- Floor of an autosampler; carries two spindles, their motors and a board.
- Datum: tray axis; y rearward; angles from x. Pivot P (-58, 125).
- Cover inside: radius 114.5 round the datum, tail x -114.5 to 66.5, back to y 350.5.
- Spindle feet at datum and P: 20 mm pilots; M4 on radius 17.5 at 55°, 175°, 295°.
- Motor brackets, M4: (32.3, 252.5), (56, 248.4), (-70, 270.4), (-46, 270.4).
- Cover spacers, M4: radius 90 at 200°, 270°, 340°; (-12, 262), (-98, 200).
- Switches, M3: radii 26.5 and 45.5, at 20° round datum, -160° round P. Stops, M5: radius 36 round P at 60°, 170°.
- Board, M3: x -99 and 51, y 288 and 340. Glands M12 x 1.5: (22, 272), (46, 272).
- Support below, x -108 to -50: M5 at (-92, 42), (-60, 62), (-68, 195); 3 mm dowel (-103, 270).
- P must shift sideways ±1.5 for alignment.
- 50 N hand load at the rim.
- 500 yearly.

A flat plate with many threads suits laser cutting, with the pilots, dowel hole and threads finished in a jig. I choose 5 mm 5052 aluminium: thick enough to tap for M3, M4 and M5 without inserts.

The support ends at x -50, so a hand on the rim at x 114 bends the plate with 50 x 164 = 8.2 N m. Over 200 mm of width that is 8,200 / (200 x 25 / 6) = 10 MPa, far below yield.

The outline stays 0.5 mm inside the cover. The three support screws pass slots, each cut square to its line from the dowel, with 2.5 mm of travel either way. The farthest slot is 228 mm from the dowel and P is 152 mm, so P moves 2.5 x 152 / 228 = 1.7 mm each way. The dowel hole is 3.02 mm, a close turning fit.

The part in CadQuery (millimetres):

```python
"""Base plate."""

import math
import cadquery as cq

WALL = 2.5
CLEAR = {2.5: 2.9, 3: 3.4, 4: 4.5, 5: 5.5}  # clearance holes
SAMPLER_BOARD, SAMPLER_BOARD_AT = (160, 62), (-24, 314)
BOARD_EDGE = 5
PIVOT = (-58, 125)
BOWL_R = 117
TAIL_X = 69
TAIL_Y = 353
PLATE_T = 5
WELL_SPACERS, DECK_SPACERS = (200, 270, 340), [(-12, 262), (-98, 200)]
WELL_SPACER_R, SPACERS = 90, (25, 50)
PLATE_SCREWS = [(-92, 42), (-60, 62), (-68, 195)]
PLATE_DOWEL, PLATE_SWING = (-103, 270), 2.5  # the sampler swings about its dowel in slots, to bring the needle's arc over the injector
GLANDS = [(22, 272), (46, 272)]
POST_BOLT = 17.5
POST_PILOT = 20
CABLE_HEADING = 115
DRIVES = {"carousel": ((0, 0), 80, 215.3), "tower": (PIVOT, 90, 106.4)}  # axis, heading and distance of its motor
FLAG_R, HOME, BUFFERS = 36, {"carousel": 20, "tower": -160}, (170, 60)
SENSOR_HOLES = 9.5
BRACKET_SCREWS = [(39, -12), (39, 12)]


def polar(r, angle, about=(0, 0)):
    return about[0] + r * math.cos(math.radians(angle)), about[1] + r * math.sin(math.radians(angle))


def both(v):
    return -v, v


def corners(size, at=(0, 0)):
    """The four screws of a board."""
    return [(at[0] + x, at[1] + y) for x in both(size[0] / 2 - BOARD_EDGE) for y in both(size[1] / 2 - BOARD_EDGE)]


def base_plate(less=0):
    """The bowl with the tail behind it."""
    r, x, y = BOWL_R - less, TAIL_X - less, TAIL_Y - less
    blend = 16 + less
    blend_y = math.sqrt((r + blend) ** 2 - (x + blend) ** 2)
    on_bowl = r / (r + blend)
    return (
        cq.Workplane("XY")
        .moveTo(-r, 0)
        .threePointArc((0, -r), ((x + blend) * on_bowl, blend_y * on_bowl))
        .tangentArcPoint((x, blend_y), relative=False)
        .lineTo(x, y)
        .lineTo(-r, y)
        .close()
        .extrude(PLATE_T)
        .edges("|Z and >Y")
        .fillet(20 - less)
    )


def bowl_spacers():
    """The spacers under the bowl's screws, by their length."""
    return {SPACERS[0]: [polar(WELL_SPACER_R, a) for a in WELL_SPACERS], SPACERS[1]: DECK_SPACERS}


def placed(at, heading, points):
    """The points in the plate's frame, their x along heading."""
    return [polar(y, heading + 90, polar(x, heading, at)) for x, y in points]


def post_screws():
    return [polar(POST_BOLT, CABLE_HEADING + a, axis) for axis, _, _ in DRIVES.values() for a in (60, 180, 300)]


def bracket_screws():
    return [
        p
        for axis, heading, distance in DRIVES.values()
        for p in placed(polar(distance, heading, axis), heading, BRACKET_SCREWS)
    ]


def home_screws():
    return [
        p
        for joint, angle in HOME.items()
        for p in placed(polar(FLAG_R, angle, DRIVES[joint][0]), angle, [(x, 0) for x in both(SENSOR_HOLES)])
    ]


def buffers():
    return [polar(FLAG_R, a, PIVOT) for a in BUFFERS]


def plate_threads():
    return {
        5: buffers(),
        4: post_screws() + bracket_screws() + sum(bowl_spacers().values(), []),
        3: home_screws() + corners(SAMPLER_BOARD, SAMPLER_BOARD_AT),
    }


part = base_plate(WALL + 0.5)
part = part.pushPoints([axis for axis, _, _ in DRIVES.values()]).circle(POST_PILOT / 2).cutBlind(PLATE_T)
for d, points in plate_threads().items():
    part = part.pushPoints(points).circle(d / 2).cutBlind(PLATE_T)
for x, y in PLATE_SCREWS:
    across = math.degrees(math.atan2(y - PLATE_DOWEL[1], x - PLATE_DOWEL[0])) + 90
    part = part.pushPoints([(x, y)]).slot2D(CLEAR[5] + 2 * PLATE_SWING, CLEAR[5], across).cutBlind(PLATE_T)
part = part.pushPoints([PLATE_DOWEL]).circle(3.02 / 2).cutBlind(PLATE_T)
part = part.pushPoints(GLANDS).circle(12 / 2).cutBlind(PLATE_T)

result = part
```
